Two flat side brackets, 1.5 mm thick, must be drawn tight against the flanks of a 10 mm wide square tube to carry a drone's landing leg. This part stands between them, beside the tube, its axis 6.85 mm from the tube's centre line; an M2 × 5 screw enters from each side. The lowered leg comes to rest on it with two horns, pressing with 42 N in all, each about 1 mm from a bracket. The joint sees dry outdoor use, and 12,000 are needed a year.

The length is the whole point here. At 9.95 mm the spacer is 0.05 shorter than the tube is wide, so the screws pull the brackets onto the tube before they bottom on the spacer. A longer one would leave the brackets loose; a much shorter one would bend their ears.

The axis lies 1.85 mm from the tube's face, so a diameter of 3.5 mm leaves 0.1 mm of air. Around an M2 thread that is still a 0.75 mm wall. Each horn's 21 N, acting 1 mm from the end, bends it with 21 N mm, or about 6 MPa.

I turn it from aluminium 6061-T6 bar and tap it right through, which needs no depth control: each screw uses 3.5 mm of thread and the two don't meet. The outer edges get 0.2 mm chamfers. It stays plain, as dry use needs no coating.

CAD program (CadQuery, mm):

```python
"""Cheek spacer."""

import cadquery as cq

TUBE = 10
STANDOFF_D = 3.5
CHEEK_SPACER_LONG = TUBE - 0.05  # just short, so that the screws nip the cheeks on the tube's flanks
outside = STANDOFF_D
bore = 2
long = CHEEK_SPACER_LONG

result = (
    cq.Workplane("XY")
    .circle(outside / 2)
    .extrude(long)
    .faces("<Z or >Z")
    .chamfer(0.2)
    .faces(">Z")
    .workplane()
    .hole(bore)
)
```
